Behind a cup worn in bed, a hinged flap stops waste running back from the suction hose. This part houses the flap and joins the hose. Datum: the outlet's axis at the cup's flat rear face; y up, z into the cup.

- Cup: outlet Ø34.4, with a seat collar Ø38.6 standing 0.7 (top) to 6.1 (foot) into the housing. M4 studs at x ±34.5, y 0, in bosses 2.2 high.
- Flap: Ø40 disc, centre 23.5 below its hinge. Pins Ø3, 45.8 long overall, at y 23.5, z −2.2. It hangs 8° off upright and must stop after opening 80°.
- Hose: soft cuff of 38 bore, 28 long, held by a band clip.
- The bed lies at y −29.5; a valve block starts at y 36, but at x −33 and 34.5 its lead boot and a port, centred at z −34, reach down to y 28.5.
- Nothing may pool. Suction up to 8 kPa.
- The flap comes out for washing without tools.
- 2,000 a year.

The swinging flap sets the chamber. Its free edge reaches 43.5 mm from the hinge, or 45.7 mm behind the cup. The back wall's inner face lies at 47.5 mm, and the chamber is 44 mm wide round the 40 mm disc. A short rib on the back wall stops the flap at 80°.

The pins drop into two notches in the chamber's open mouth, and the cup's face closes them. With the casing off, the flap lifts out.

A flange stands back 2.2 mm from the cup, level with the stud bosses, and leaves a set gap for a soft gasket round the mouth. Two ears with 4.6 mm holes take nuts turned by hand.

The hose spigot's axis lies 5 mm below the outlet's at the back wall. Its bore is 33.4 mm at the narrowest. In a mould that opens square to the cup, draft would let the chamber's floor fall 0.5 mm toward the cup, and with the spigot only 4 mm down, the bore would start 0.3 mm above the floor's rear end. Up to 0.8 mm of waste, about 0.2 mL, would stay behind, where nothing may pool. So chamber, spigot and the mould's line of opening are tipped 1.2° down toward the hose, with all drafts taken from that line; the floor falls 0.5 mm to the back wall. The floor is also 0.4 mm thicker on the inside, so that the bore starts 0.1 mm below it. The stop rib isn't tipped: its front lower edge would sink with the chamber and stop the flap at 79°. Outside, the spigot is 38.8 mm at its root and 38.2 mm at its tip, a firm fit in the cuff. Under its tip, 4.8 mm are left above the bed for cuff and clip.

PP, injection moulded with 2.5 mm walls, resists waste and detergent. The shape needs no slides.

The model, in CadQuery:

```python
"""Flap casing. Two thumb nuts hold it to the cup; with them off, the flap lifts out. The origin lies on the outlet's axis, and z points into the cup."""

from math import cos, radians, sin, tan
import cadquery as cq

DRAFT = 0.6  # least draft of every moulded wall
TIP = 1.2  # the mould's line of opening falls so many degrees toward the hose, so that the floor drains
WALL = 2.5  # wall thickness
HOSE_BORE = 38
CUFF_L = 28
WASTE_BORE = 33.4
HOSE_DROP = 5  # at the back wall
CUP_BACK = 50
WING_X = 34.5
CASING_GASKET_W = 4
CASING_GASKET_GAP = 2.2
FLAP_D = 40
FLAP_HINGE = 23.5
FLAP_BACK = 2.2
CASING_W = 44
FLOOR_MORE = 0.4  # the floor is so much thicker on the inside, and the bore starts below it
FLAP_LEAN, FLAP_OPEN = 8, 80  # its seat leans, so that its weight shuts it


def lean(height, draft=DRAFT):
    """How far a drafted wall moves over that height."""
    return abs(height) * tan(radians(draft))


def drafted(size, z0, z1, draft=DRAFT, at=(0, 0)):
    """A block of size (length, width) at z0 that narrows by its draft toward z1."""
    return cq.Workplane("XY", origin=(*at, z0)).rect(*size).extrude(z1 - z0, taper=draft)


def peg(d, z0, z1, draft=0):
    """A round peg of diameter d at z0 that narrows by its draft toward z1."""
    return (
        cq.Workplane("XZ")
        .polyline([(0, z0), (d / 2, z0), (d / 2 - lean(z1 - z0, draft), z1), (0, z1)])
        .close()
        .revolve(360, (0, 0, 0), (0, 1, 0))
    )


CASING_ROOF, CASING_FLOOR = FLAP_HINGE + 4.5, -FLAP_D / 2 - 1.5


def casing_outline(by, up=0):
    """Outline of the flap's chamber at its mouth, drawn out by that much, with its floor so far up."""
    half, floor, roof = CASING_W / 2 + by, CASING_FLOOR - by + up, CASING_ROOF + by
    return (
        cq.Sketch()
        .polygon([(-half, floor), (half, floor), (half, roof), (-half, roof), (-half, floor)])
        .vertices("<Y")
        .fillet(half - 1)
        .reset()
        .vertices(">Y")
        .fillet(2 + by)
        .reset()
    )


slant = 1 / cos(radians(TIP))  # length of the mould's line of opening for each mm of depth


def casing_block(by, z, depth, up=0):
    """The chamber's outline at z, carried so deep along the mould's line of opening, narrowing by its draft."""
    mouth = casing_outline(by, up).moved(cq.Location(cq.Vector(0, 0, z)))
    end = casing_outline(by - lean(depth * slant), up).moved(
        cq.Location(cq.Vector(0, -lean(depth, TIP), z - depth))
    )
    return cq.Workplane("XY").placeSketch(mouth, end).loft()


back, seat = WALL - CUP_BACK, -CASING_GASKET_GAP
steep = DRAFT + TIP  # draft of what stands square to the cup, so that its least draft from that line is kept

casing = casing_block(WALL, 0, CUP_BACK)
casing = casing.union(casing_block(WALL + CASING_GASKET_W + 0.5, seat, WALL))
for side in (-1, 1):
    casing = (
        casing.union(drafted((12, 10), seat, seat - WALL, steep, at=(side * (WING_X - 6), 0)))
        .union(peg(10.2, seat, seat - WALL, steep).translate((side * WING_X, 0, 0)))
        .cut(peg(4.8, seat, seat - WALL, steep).translate((side * WING_X, 0, 0)))  # 4.6 at its narrow end
    )
casing = casing.cut(casing_block(0, 0, -back, FLOOR_MORE))

reach, swing = FLAP_HINGE + FLAP_D / 2, radians(FLAP_LEAN + FLAP_OPEN)
stop = FLAP_HINGE - (reach - 3) * cos(swing) - 0.1  # the steep draft lifts the front edge again
casing = casing.union(
    drafted((2, CASING_ROOF - stop), back, -FLAP_BACK - (reach - 3) * sin(swing), steep, at=(0, (CASING_ROOF + stop) / 2))
)  # the flap's stop

# the spigot starts within the back wall, and its bore just before it
spigot = peg(HOSE_BORE + 0.8, -WALL / 2, -WALL - CUFF_L, DRAFT)
bore = peg(WASTE_BORE + 2 * lean(CUFF_L + WALL), -WALL - CUFF_L, 0.5, DRAFT)
casing = casing.union(
    spigot.rotate((0, 0, 0), (1, 0, 0), -TIP).translate((0, -HOSE_DROP, back))
).cut(
    bore.rotate((0, 0, 0), (1, 0, 0), -TIP).translate((0, -HOSE_DROP, back))
)

casing = casing.cut(drafted((CASING_W + 2.4, 3.6), 0, -FLAP_BACK - 1.7, 1 + TIP, (0, FLAP_HINGE)))  # seats of the flap's pins

result = casing
```
